An air piston has to stop at each end of its stroke without metal striking metal. Design the ring that it lands on.

- Energy: 0.44 J, while the air still pushes with 417 N. The force should stay near 2.5 kN.
- Holder: a pocket 20 mm across and 2 mm deep, undercut to 20.8 mm over the 1.3 mm next to its floor. The ring must stay in without glue.
- Floor of the pocket: z = 0. The piston meets the ring at z 4.
- A 10 mm rod passes through; the piston's face has a screw recess 11.6 mm wide.
- When the piston rests on the ring, air from outside it must still reach the middle of the piston.
- Grease and dry air, indoors. 6,000 a year.

I mould the ring in TPU of 95 Shore A. It is 4 mm high, with a 12 mm bore that clears both the rod and the screw recess. I estimate 0.6 mm of squeeze at 2.5 kN, to be tested: ½ × 2,500 × 0.0006 = 0.75 J, against 0.44 + 417 × 0.0006 = 0.69 J. Of the 2 mm that stands proud, 1.4 mm is left.

The waist is 19.9 mm, an easy fit in the pocket. A bead 20.6 mm across, 0.9 mm from the face, snaps into the undercut; its 21 degree lead-in eases it through the 20 mm mouth. Both ends are alike, so either may go in first.

Four notches, 1.5 wide and 0.5 deep, cross each face and let air under the resting piston.

The mould parts at the upper bead. The core pin leaves first, so the ring can shrink inwards as the lower bead strips out.

The model, in CadQuery:

```python
"""Bumper. Both ends are alike: either snaps into its pocket by a bead with a lead-in. The notches let air under a piston that rests on it."""

import cadquery as cq

POCKET_D = 20
POCKET_DEPTH = 2
BUMPER_PROUD, BUMPER_BORE, BUMPER_PLAY, NOTCH_W, NOTCH_DEPTH = 2, 12, 0.1, 1.5, 0.5
BEAD_D, BEAD_Z = 20.6, 0.9  # the crest of the bumper's snap bead
BUMPER_H = POCKET_DEPTH + BUMPER_PROUD


def half_section(*corners):
    """A sketch through (diameter, z) corners, to be revolved about Z."""
    return cq.Workplane("XZ").polyline([(d / 2, z) for d, z in corners]).close()


waist = POCKET_D - BUMPER_PLAY
end = [(BUMPER_BORE, 0), (waist, 0), (BEAD_D, BEAD_Z), (waist, BEAD_Z + (BEAD_D - waist) / 2)]
notches = (
    cq.Workplane("XY")
    .polarArray(POCKET_D / 2, 0, 360, 4)
    .rect(POCKET_D / 2, NOTCH_W)
    .extrude(NOTCH_DEPTH)
)
bumper = (
    half_section(*end, *[(d, BUMPER_H - z) for d, z in reversed(end)])
    .revolve(360, (0, 0, 0), (0, 1, 0))
    .cut(notches)
    .cut(notches.translate((0, 0, BUMPER_H - NOTCH_DEPTH)))
)

result = bumper
```
